In a self-centring chuck of 400 mm, a ring with a spiral on its face moves three jaws together. Depths are from the chuck's face.

- It turns on a 249.85 mm hub, inside a 382 mm recess whose floor is 10 mm deep. A circlip holds it from behind, 26.1 mm deep.
- Jaw teeth: 6.4 mm thick at a 12.7 mm pitch, reaching 15 mm deep. The flanks suit a spiral whose rib centre starts 130 mm from the axis.
- The jaws travel 153 mm.
- A flat hand lever is screwed to the back with four M6 in a radial row. It is pulled with 200 N at about 300 mm, and 300 N at worst.
- The jaws must not push the ring round.
- It runs in grease, with grinding dust about.
- 300 a year.

One turn moves the jaws by one pitch, so the full travel takes 12 turns. At a radius of 130 mm the spiral rises 12.7 / (2 x pi x 130), or 0.9 degrees. Friction then holds the jaws without a lock.

The ribs are 6 mm wide, which leaves the jaw teeth 0.3 mm of play. They stand 5.4 mm high on a 10.5 mm ring and stop 0.1 mm below the recess floor, so the ring can hardly tip. The spiral runs four and a half turns and is made of 60 degree arcs, which are simple to mill and measure.

The four M6 holes lie midway between ribs and break out in the grooves, so the screws cut no rib.

A laser-cut 42CrMo4 blank is turned, and the spiral milled. The ribs are hardened against wear; bore and both faces are ground afterwards to remove the distortion.

CAD program (CadQuery, mm):

```python
"""Scroll."""

from math import cos, radians, sin
import cadquery as cq

CHUCK_HUB = 250
SLOT_FLOOR = -15.5
SCROLL_D, SCROLL_TOP, SCROLL_BACK = 380, -10.1, -26
SCROLL_PITCH = 12.7
RIB_W = 6
RIB_START = 130
RIB_ARCS = 27


def polar(r, angle):
    return r * cos(radians(angle)), r * sin(radians(angle))


RIB_STEP = SCROLL_PITCH / 6


def rib_radius(angle):
    """Where the middle of the spiral's first turn crosses a ray."""
    return RIB_START + SCROLL_PITCH * (angle - 30) / 360


def rib_point(k, angle, aside=0):
    """A point on the k-th arc of the six-centre spiral, or beside it."""
    cx, cy = polar(RIB_STEP, 60 * k + 120)
    x, y = polar(RIB_START + k * RIB_STEP + aside, angle)
    return cx + x, cy + y


def rib_nose(k, angle, way):
    """The tip of the round end of the rib."""
    x, y = rib_point(k, angle)
    dx, dy = polar(RIB_W / 2, angle + 90 * way)
    return x + dx, y + dy


LEVER_HOLES = [(-rib_radius(180) - (n + 0.5) * SCROLL_PITCH, 0) for n in range(4)]  # they break out between the ribs

disc = (
    cq.Workplane("XY", origin=(0, 0, SCROLL_BACK))
    .circle(SCROLL_D / 2)
    .circle(CHUCK_HUB / 2)
    .extrude(SLOT_FLOOR - SCROLL_BACK)
)
disc = disc.faces("<Z").edges(cq.selectors.RadiusNthSelector(0)).chamfer(0.5)
disc = disc.faces("<Z").edges(cq.selectors.RadiusNthSelector(-1)).chamfer(1)

# out along the inner side of the rib, back along the outer side
rib = cq.Workplane("XY", origin=(0, 0, SLOT_FLOOR)).moveTo(*rib_point(0, 0, -RIB_W / 2))
for k in range(RIB_ARCS):
    rib = rib.threePointArc(rib_point(k, 60 * k + 30, -RIB_W / 2), rib_point(k, 60 * k + 60, -RIB_W / 2))
rib = rib.threePointArc(
    rib_nose(RIB_ARCS - 1, 60 * RIB_ARCS, 1), rib_point(RIB_ARCS - 1, 60 * RIB_ARCS, RIB_W / 2)
)
for k in reversed(range(RIB_ARCS)):
    rib = rib.threePointArc(rib_point(k, 60 * k + 30, RIB_W / 2), rib_point(k, 60 * k, RIB_W / 2))
rib = (
    rib.threePointArc(rib_nose(0, 0, -1), rib_point(0, 0, -RIB_W / 2))
    .close()
    .extrude(SCROLL_TOP - SLOT_FLOOR)
)

lever_holes = (
    cq.Workplane("XY", origin=(0, 0, SCROLL_BACK - 1))
    .pushPoints(LEVER_HOLES)
    .circle(6 / 2)
    .extrude(SCROLL_TOP - SCROLL_BACK + 2)
)

result = disc.union(rib).cut(lever_holes)
```
